An underwater robot's battery slides into its case from the rear. This lid closes the case and keeps the battery from moving. Five a year.

Positions are from the case's long axis, y upward, depths from its rim.
- Case mouth 62 x 72 mm, centred at y 16, in a flat rim 86 x 96 mm with an O-ring.
- Twelve M3 threads in the rim: x ±38.5 and ±12.8, y 16 ±43.5 and ±14.5, round the edge only.
- The battery's end lies 49 mm deep and reaches from y -20 to 15. A fuse covers it below y 2.5, and a pull strap between x ±7.
- Soft pads, 8 x 10 x 4 mm, work best squeezed to 3 mm.
- The battery weighs 0.8 kg; the robot may stand on end.
- One M10 x 1 relief valve, turned by hand.
- Pressure 0.1 MPa, tested at 0.15.
- The lid leaves through an opening 88 mm wide, and may be lifted 3 mm on the way. It is removed to service the battery.

The lid has to seal, hold the battery 49 mm away and be easy to pull off. Printed PA12 makes that one piece; the faces that seal are milled, and it is painted.

The plate is 86 x 96 x 4 mm, matching the rim, and passes the opening with 1 mm each side. A rib across its outside, 4 mm thick and 14 high, halves the open span. If it carries half the mouth's height, its stress is about 5 MPa at depth and 8 in the test. The rib is also the grip.

Two posts, 8 x 10 mm and 46 mm long, reach in at x ±12.5, y 10. There they pass the strap by 1.5 mm and the fuse by 2.5 mm, and squeeze the pads to 3 mm. On end, the battery puts only 8 N on them.

The valve sits above the rib on a pad 6.5 mm thick. Its hole has two flats, so the fitting can't turn with the hand.

The model, in CadQuery:

```python
"""Battery lid."""

import cadquery as cq

BOTH = (-1, 1)
CLEAR = {2.2: 2.6, 3: 3.4, 4: 4.5, 6: 6.6}
LID_T = 4
BOX_R = 1.5
WIDE_RIM = 12
RIM_SCREW = 4.5
PORT_HOLE = 10.3
PORT_L = 6.5
PORT_HEAD = 16
PORT_FLATS, PORT_FLAT_PLAY = 8.8, 0.1  # across the shank of each socket, switch and valve, and in its hole
BATTERY_ROOM = (62, 40)
BATTERY_L = 223
BATTERY_WALL = 4
STEP_H = 32
BATTERY_PORT_Y = 43
BATTERY_RIB = (4, 14)
PACK, PACK_PAD, PAD_SQUEEZED, PAD_AT = (59, 35, 170), (8, 10, 4), 3, (12.5, 10)


def rim_holes(size, across, along, centre=0):
    """Lid screws round a box: so many along each pair of sides, corners included."""
    w, d = size[0] - 2 * RIM_SCREW, size[1] - 2 * RIM_SCREW
    return [(w * (i / (across - 1) - 0.5), centre + d * (j / (along - 1) - 0.5)) for i in range(across) for j in range(along) if i in (0, across - 1) or j in (0, along - 1)]


RELIEF_PORT = (0, BATTERY_PORT_Y - 3, LID_T)
BATTERY_MOUTH, BATTERY_MOUTH_AT = (BATTERY_ROOM[0], BATTERY_ROOM[1] + STEP_H), (0, STEP_H / 2)
BATTERY_FLANGE = (BATTERY_MOUTH[0] + 2 * WIDE_RIM, BATTERY_MOUTH[1] + 2 * WIDE_RIM)
BATTERY_RIM = rim_holes(BATTERY_FLANGE, 4, 4, BATTERY_MOUTH_AT[1])
PACK_END = BATTERY_WALL + PACK[2]
PLUG_ROOM, PACK_PADS = BATTERY_L - PACK_END, [(s * PAD_AT[0], PAD_AT[1]) for s in BOTH]

plate = (
    cq.Workplane("XY")
    .center(*BATTERY_MOUTH_AT)
    .rect(*BATTERY_FLANGE)
    .extrude(LID_T)
    .edges("|Z")
    .fillet(BOX_R)
)
screws = cq.Workplane("XY").pushPoints(BATTERY_RIM).circle(CLEAR[3] / 2).extrude(LID_T)
rib = (
    cq.Workplane("XY", origin=(*BATTERY_MOUTH_AT, LID_T))
    .rect(BATTERY_ROOM[0] + 6, BATTERY_RIB[0])
    .extrude(BATTERY_RIB[1])
)
pads = (
    cq.Workplane("XY")
    .pushPoints(PACK_PADS)
    .rect(PACK_PAD[0], PACK_PAD[1])
    .extrude(PAD_SQUEEZED - PLUG_ROOM)
)
port_pad = cq.Workplane("XY", origin=RELIEF_PORT).circle((PORT_HEAD + 1) / 2).extrude(-PORT_L)
port_hole = (
    cq.Workplane("XY", origin=RELIEF_PORT)
    .circle(PORT_HOLE / 2)
    .extrude(-PORT_L)
    .intersect(
        cq.Workplane("XY", origin=RELIEF_PORT)
        .rect(PORT_FLATS + PORT_FLAT_PLAY, PORT_HEAD)
        .extrude(-PORT_L)
    )
)

result = plate.cut(screws).union(rib).union(pads).union(port_pad).cut(port_hole)
```
